The lower nose of a spraying drone closes the space under its front floor plate and carries a camera and a flowmeter. Take heights from the plate's underside and lengths ahead of the aircraft's middle. M3 screws enter the plate from below at 312, 40 to each side, and 256, 76 to each side. The plate is 2 mm thick and reaches 56 to each side at its front edge, at 340, then 106 at 256, 117 at 236 and 124 at 214. A pump hangs behind the nose, from 222 back. A hood meets the nose along a line that is 1 mm up at 347, 35 at 318, 45 at 256 and 55 at 218; there the hood reaches 60, 84, 122 and 140 to each side. The camera, 94 x 36 mm, sits 33 down, looks forward and about 11° down, and has an M3 screw 22 mm to each side of its lead. The flowmeter hangs at 270 on two M3 screws, 10 mm before and behind its lead. Hoses of 6 mm pass at 284, 44 to each side, one beside a 3 mm lead. A radio antenna hangs 34 mm into the space at 280. Sun, spray and washing; 500 a year.

An antenna inside rules out metal, and sunlight rules out plain ABS. I mould the nose in black ASA with a 2 mm wall.

It is built from flat faces. The front one leans by 11°, which aims the camera and also frees the part from the mould. The floor lies about 50 mm down at the front and rises toward the rear; it still clears the antenna's tip. Water that gets in past the hoses runs to the front, where it would stand almost 7 mm deep before it reached the hose holes. A 6 mm hole through the middle of the floor at 331, drilled with the others, drains all but 0.3 mm of it.

Four wells rise from the floor to the plate. Each ends in a 2 mm seat with a 3.4 mm hole, so a short M3 screw goes in from below and its head is sunk out of the way. The wells are drafted by 1° and grow out of the skin, so they also stiffen it.

The upper edge follows the hood's line 0.3 mm lower, so the covers don't fight each other, and a notch lets the floor plate through at the back. The notch stays between the side walls' inner faces, so that they keep their 2 mm; the plate clears them by 1.3 mm. A plain notch, 125.5 mm wide to each side, would also cut through both walls from 236 back, and each rear corner would hang by a strip 4 mm high and at most 0.4 mm thick, which would break. A 2.5 mm radio lead passes the plate's left edge, 9 mm up, and turns aft at 233, where it would run into the left wall; I ask the wiring's designer to turn it at 227. Holes for camera, flowmeter, hoses and drain stand square to sloping faces. Drilling them in a jig is cheaper than slides in the mould.

CAD program (CadQuery, mm):

```python
"""Nose. x = 0 is the aircraft's middle and the nose points to -x; the floor plate, here called a deck, has its underside at z = 321."""

import math
import cadquery as cq

FRONT_Z = 353
SIDES = (-1, 1)
BLOCK_H = 60
DECK = 2
COVER_WALL = 2
HOOD_SEAM = [(-380, 322), (-347, 322), (-318, 356), (-256, 366), (-218, 376)]
NOSE_LIP, NOSE_CHIN, NOSE_CHEEK, NOSE_JAW, NOSE_WING = (-348, 57, 322), (-338, 50, 271), (-256, 121, 366), (-242, 111, 285), (-218, 139, 376)
NOSE_SCREWS = [(x, s * y) for x, y in ((-312, 40), (-256, 76)) for s in SIDES]
CAMERA_Z = 288
CAMERA_SCREWS = (-22, 22)
METER_AT, METER_SCREWS = (-270, 0, 264), (-10, 10)
X, Y, Z = cq.Vector(1, 0, 0), cq.Vector(0, 1, 0), cq.Vector(0, 0, 1)
DECK_Z = FRONT_Z - BLOCK_H / 2 - DECK  # the underside of the deck


def tan(angle):
    return math.tan(math.radians(angle))


def post(d, x, y, z0, z1):
    """An upright rod that widens by 1 degree from z0 down to z1."""
    h = z0 - z1
    return cq.Workplane(obj=cq.Solid.makeCone(d / 2, d / 2 + h * tan(1), h, cq.Vector(x, y, z0), cq.Vector(0, 0, -1)))


def facet(a, b, c, inside):
    """The plane through three points, as a point and its outward normal."""
    a, b, c = cq.Vector(a), cq.Vector(b), cq.Vector(c)
    n = (b - a).cross(c - a).normalized()
    return a, n if n.dot(a - cq.Vector(inside)) > 0 else n * -1


def faceted(facets, wall=0):
    """What lies inside all these planes and their mirror images in y."""
    solid = cq.Workplane("XY").box(840, 520, 470).translate((0, 0, 385))
    for p, n in facets:
        p, n = cq.Vector(p), cq.Vector(n).normalized()
        for s in SIDES if abs(n.y) > 1e-6 else (1,):
            m = cq.Vector(n.x, s * n.y, n.z)
            plane = cq.Plane(cq.Vector(p.x, s * p.y, p.z) - m * wall, normal=m)
            solid = solid.cut(cq.Workplane(plane).rect(2000, 2000).extrude(1000))
    return solid


NOSE_INSIDE = (-290, 0, 320)
NOSE_FRONT = facet(NOSE_LIP, NOSE_CHIN, (NOSE_LIP[0], 0, NOSE_LIP[2]), NOSE_INSIDE)
NOSE_FLOOR = facet(NOSE_CHIN, NOSE_JAW, (NOSE_JAW[0], 0, NOSE_JAW[2]), NOSE_INSIDE)
NOSE_SIDE = facet(NOSE_CHEEK, NOSE_JAW, NOSE_WING, NOSE_INSIDE)


def on_facet(plane, p, along):
    """Where the line from p meets a facet."""
    p = cq.Vector(p)
    return p + along * ((plane[0] - p).dot(plane[1]) / along.dot(plane[1]))


CAMERA = cq.Plane(on_facet(NOSE_FRONT, (0, 0, CAMERA_Z), X), xDir=Y, normal=NOSE_FRONT[1])
METER = cq.Plane(on_facet(NOSE_FLOOR, METER_AT, Z), xDir=Y.cross(NOSE_FLOOR[1]), normal=NOSE_FLOOR[1])
NOSE_WAYS = [(-284, s * 44) for s in SIDES]
NOSE_DRAIN = (6, -331, 0)  # diameter, x and y; the floor is lowest at the front


def nose_body(wall=0):
    return faceted([NOSE_FRONT, NOSE_FLOOR, facet(NOSE_LIP, NOSE_CHEEK, NOSE_JAW, NOSE_INSIDE), NOSE_SIDE,
                    (NOSE_JAW, (math.cos(math.radians(22)), 0, -math.sin(math.radians(22)))), ((0, 0, 420), Z),
                    ((NOSE_LIP[0] + 0.5, 0, NOSE_LIP[2]), (-1, 0, -0.018))], wall)


def nose_rim():
    """All above the nose: the hood's side of the seam, and the notch that the deck passes through."""
    room = faceted([NOSE_SIDE], COVER_WALL)  # the notch stays between the side walls
    x0, x1, width = NOSE_JAW[0] + 6, -150, 251
    z0, z1 = DECK_Z - 0.5, 430
    grow = 2 * (z1 - z0) * tan(3.5)
    notch = (
        cq.Workplane("XY", origin=((x0 + x1) / 2, 0, z0))
        .rect(x1 - x0, width)
        .workplane(offset=z1 - z0)
        .rect(x1 - x0 + grow, width + grow)
        .loft(ruled=True)
        .intersect(room)
    )
    seam = [(x, z - 0.3) for x, z in HOOD_SEAM] + [(NOSE_WING[0] + 4, 315), (-150, 315)]
    above = cq.Workplane("XZ").polyline([*seam, (-150, 600), (-380, 600)]).close().extrude(300, both=True)
    return above.union(notch)


nose = nose_body().cut(nose_body(COVER_WALL)).cut(nose_rim())

# screw wells that hang from the deck
well_room = nose_body(COVER_WALL / 2)
for x, y in NOSE_SCREWS:
    nose = nose.union(post(10.6, x, y, DECK_Z, 260).intersect(well_room))
for x, y in NOSE_SCREWS:
    nose = nose.cut(post(7, x, y, DECK_Z - COVER_WALL, 259))
nose = nose.cut(cq.Workplane("XY", origin=(0, 0, DECK_Z - 3)).pushPoints(NOSE_SCREWS).circle(1.7).extrude(4))

# camera and meter, each with its two screws
for plane, d, screws in ((CAMERA, 10, CAMERA_SCREWS), (METER, 8, METER_SCREWS)):
    nose = nose.cut(cq.Workplane(plane).circle(d / 2).extrude(4, both=True))
    nose = nose.cut(cq.Workplane(plane).pushPoints([(x, 0) for x in screws]).circle(1.7).extrude(4, both=True))

# drain and ways through the floor
for d, x, y in [NOSE_DRAIN, *((14, x, y) for x, y in NOSE_WAYS)]:
    plane = cq.Plane(on_facet(NOSE_FLOOR, (x, y, 0), Z), normal=NOSE_FLOOR[1])
    nose = nose.cut(cq.Workplane(plane).circle(d / 2).extrude(4, both=True))

result = nose
```
